- Plug contact between one phase of a withdrawable feeder unit and the cabinet's live vertical bus.
- Datum: back of the unit's rear panel, on the contact's centre; z toward the bus, x across the bar, y up.
- Bus bar: 6.35 mm thick. Grip it between z 45 and 50.
- Insulating housing: window 22 (x) by 25 (y), outer face at z 33. The contact must float 0.7 mm each way in x. When the unit is withdrawn, the housing holds it back at z 16.2, in a notch 18 wide and 32 long in y.
- Support ribs end at z 13.7. A steel spring 0.8 mm thick lies between them and the contact, and along its outside.
- Lead: a ring terminal 10 mm across, on a 4 mm rivet at the centre.
- 30 A continuous, fault currents, and a push of up to 100 N when plugged in.
- 12,000 a year.

The contact has to conduct and spring at once. A U-shaped clip with two legs, 24 x 1.5 each, gives 72 mm² for 30 A. The legs close to a throat of about 4.5, so a 6.35 bar moves each one by 0.95. As a cantilever some 32 long, a leg then sees about 270 MPa. Plain copper would take a set; CuCr1Zr keeps its spring and still conducts well.

The tips flare out to lead the bar in, and their corners are clipped by 4 x 5. The legs are 19 apart outside; with 0.8 of spring on each side that leaves the 0.7 float in the 22 window.

Two ears, 12 wide and 30 over their ends, lie in the housing's notch and take the pull when the unit is withdrawn. A 4.1 hole takes the terminal's rivet.

At 12,000 a year the blank comes from a die and is formed on a multi-slide, then tinned.

The part in build123d (millimetres):

```python
"""Stab clip."""

from math import acos, sin, tan
from build123d import *

T = 2
STAB_H = 24
STAB_T = 1.5
STAB_EAR = 15
BACKUP_T = 0.8
STAB_LEG = [(9.5, 14.5), (9.5, 31), (3.5, 48), (9.5, 55)]  # throat 4.5 between the bends, for a vertical bus bar of 6.35 (UL 845 plug-in joint)
STAB_FOOT, STAB_CHAMFER, STAB_EAR_W = STAB_LEG[0][1], (4, 5), 12
CUT = Mode.SUBTRACT
THROUGH = 400
Y = Vector(0, 1, 0)


def plan(z=0):
    """Sketch in x and y; extrudes toward +z."""
    return Plane.XY.offset(z)


def front(y=0):
    """Sketch in x and z; extrudes toward -y."""
    return Plane.XZ.offset(-y)


def outline(corners, mode=Mode.ADD):
    """A polygon; a third number rounds that corner."""
    if sum(a[0] * b[1] - a[1] * b[0] for a, b in zip(corners, corners[1:] + corners[:1])) < 0:
        corners = corners[::-1]
    points, ends, edges = [Vector(c[0], c[1]) for c in corners], [], []
    for k, (corner, p) in enumerate(zip(corners, points)):
        radius = corner[2] if len(corner) > 2 else 0
        if not radius:
            ends.append((p, p))
            continue
        a, b = (points[k - 1] - p).normalized(), (points[(k + 1) % len(points)] - p).normalized()
        half = acos(a.dot(b)) / 2
        ends.append((p + a * radius / tan(half), p + b * radius / tan(half)))
        edges.append(Edge.make_three_point_arc(ends[-1][0], p + (a + b).normalized() * (radius / sin(half) - radius), ends[-1][1]))
    edges += [Edge.make_line(ends[k - 1][1], e[0]) for k, e in enumerate(ends) if (ends[k - 1][1] - e[0]).length > 1e-6]
    face = Face(Wire.combine(edges)[0])
    add(face if face.normal_at().Z > 0 else -face, mode=mode)


def rect(u0, u1, v0, v1, radius=0, mode=Mode.ADD):
    outline([(u0, v0, radius), (u1, v0, radius), (u1, v1, radius), (u0, v1, radius)], mode)


def band(width, v0, v1, radius=0, mode=Mode.ADD, at=(0,)):
    """Rectangles of one width, centred on each u in at."""
    for u in at:
        rect(u - width / 2, u + width / 2, v0, v1, radius, mode)


def discs(d, centres=((0, 0),), mode=Mode.ADD):
    with Locations(*centres):
        Circle(d / 2, mode=mode)


def folded(path, t, radius=None, lift=0):
    """The section of a bent sheet; the metal lies left of the path. With a lift, it is that of a second sheet nested so far left of it."""
    radius = radius or t
    points = [Vector(*p) for p in path]
    ways = [(b - a).normalized() for a, b in zip(points, points[1:])]
    near, far = [], []
    for p, a, b in zip(points, ways[:1] + ways, ways + ways[-1:]):
        turn = a.cross(b).Z
        for face, depth in ((near, lift), (far, lift + t)):
            q = p + Vector(-a.Y - b.Y, a.X + b.X) * depth / (1 + a.dot(b))
            face.append((q.X, q.Y, 0 if abs(turn) < 1e-9 else radius + t - depth if turn > 0 else radius + depth))
    outline(near + far[::-1])


def pierce(reach=THROUGH):
    """Cuts the last sketch through, to both sides."""
    extrude(amount=reach, both=True, mode=CUT)


(throat_x, throat_z), (tip_x, tip_z) = STAB_LEG[2:]
across_tip, along_tip = STAB_CHAMFER
with BuildPart() as clip:
    with BuildSketch(front()):
        folded([(-x, z) for x, z in STAB_LEG[::-1]] + STAB_LEG, STAB_T, 4 * BACKUP_T - STAB_T)
    extrude(amount=STAB_H / 2, both=True)
    # The flared tips have their corners clipped
    for leg in (-1, 1):
        with BuildSketch(Plane((leg * tip_x, 0, tip_z), Y, Y.cross(Vector(leg * (tip_x - throat_x), 0, tip_z - throat_z)))):
            for way in (-1, 1):
                outline([(way * STAB_H / 2, -along_tip), (way * STAB_H / 2, along_tip), (way * (STAB_H / 2 - 2 * across_tip), along_tip)])
        pierce(T)
    with BuildSketch(plan(STAB_FOOT)):
        band(STAB_EAR_W, -STAB_EAR, STAB_EAR, 1)
    extrude(amount=STAB_T)
    with BuildSketch(plan(STAB_FOOT)):
        discs(4.1)
    pierce(STAB_T)

result = clip.part
```
